Cover for the electronics on top of a robot's steering joint. 600 a year, four to a robot.

- Datum: the joint's axis and the flat top of its motor cap, 82 mm across.
- The cap has a 59.9 mm spigot, 4 mm high, and round it a groove with a 1.5 mm O-ring to be pressed flat.
- Four M4 cap screws, heads 7 mm across, come down on a 72 mm circle and clamp the whole joint.
- Inside: a drive board of 58 mm with parts up to 8.6 mm high, and at the axis a 23 mm encoder ring up to 9.5 mm.
- A tube, 11 mm across, turns ±95° at the axis and ends at 17 mm. Its lip seal is 11 × 17 × 3.
- A fixed 10 mm socket stands 21 mm off the axis, midway between two of the screws and 45° from each, and also ends at 17 mm; a sleeve seal for a 12 mm hole goes round it. An angle plug sits on top.
- Rain and dust, IP65.

Nearly everything that matters here is round and concentric, so the lid is turned from 6061 bar. The mill adds only five holes. A die-casting tool wouldn't pay at 600 a year, and the seal's seat would still need turning.

The foot is a 2 mm flange that covers the O-ring groove and lies under the screw heads. Above it the wall is 2 mm thick and 64 mm across. The heads come in to 65 mm, so they clear it by 0.5 mm and the board inside keeps a 60 mm bore.

The top is 4 mm thick, because it has to hold the lip seal: a 17 mm seat 3 mm deep, with a 1 mm shoulder below. Its underside is 12 mm up, 2.5 mm above the encoder ring. The outside ends at 16 mm, so tube and socket stand 1 mm proud, and the plug seats on its socket and not on the lid.

The part in CadQuery (millimetres):

```python
"""Joint lid. z is counted from the ground, so the top of the motor cap lies at z = 318; the socket is toward +x."""

import cadquery as cq

JOINT_D = 82
CAP_TOP_Z = 318
LID_TOP_Z = 334
LID_T = 4
TUBE_SEAL = (11, 17, 3)
TIE_PCD = 72
JOINT_SOCKET_R = 21
JOINT_SOCKET_HOLE = 12

seat, shoulder, ceiling = TUBE_SEAL[1] / 2, LID_TOP_Z - TUBE_SEAL[2], LID_TOP_Z - LID_T

lid = (
    cq.Workplane("XZ")
    .polyline([
        (30, CAP_TOP_Z + 0.3),
        (30 + 0.3, CAP_TOP_Z),
        (JOINT_D / 2, CAP_TOP_Z),
        (JOINT_D / 2, CAP_TOP_Z + 2),
        (32, CAP_TOP_Z + 2),
        (32, LID_TOP_Z - 0.8),
        (32 - 0.8, LID_TOP_Z),
        (seat + 0.3, LID_TOP_Z),
        (seat, LID_TOP_Z - 0.3),
        (seat, shoulder),
        (6.4, shoulder),
        (6.4, ceiling),
        (30, ceiling),
    ])
    .close()
    .revolve(360, (0, 0), (0, 1))
)

tie_holes = (
    cq.Workplane("XY", origin=(0, 0, CAP_TOP_Z))
    .polarArray(TIE_PCD / 2, 45, 360, 4)
    .circle(4.5 / 2)
    .extrude(2)
)
socket_hole = (
    cq.Workplane("XY", origin=(JOINT_SOCKET_R, 0, ceiling))
    .circle(JOINT_SOCKET_HOLE / 2)
    .extrude(LID_T)
)

result = lid.cut(tie_holes).cut(socket_hole)
```
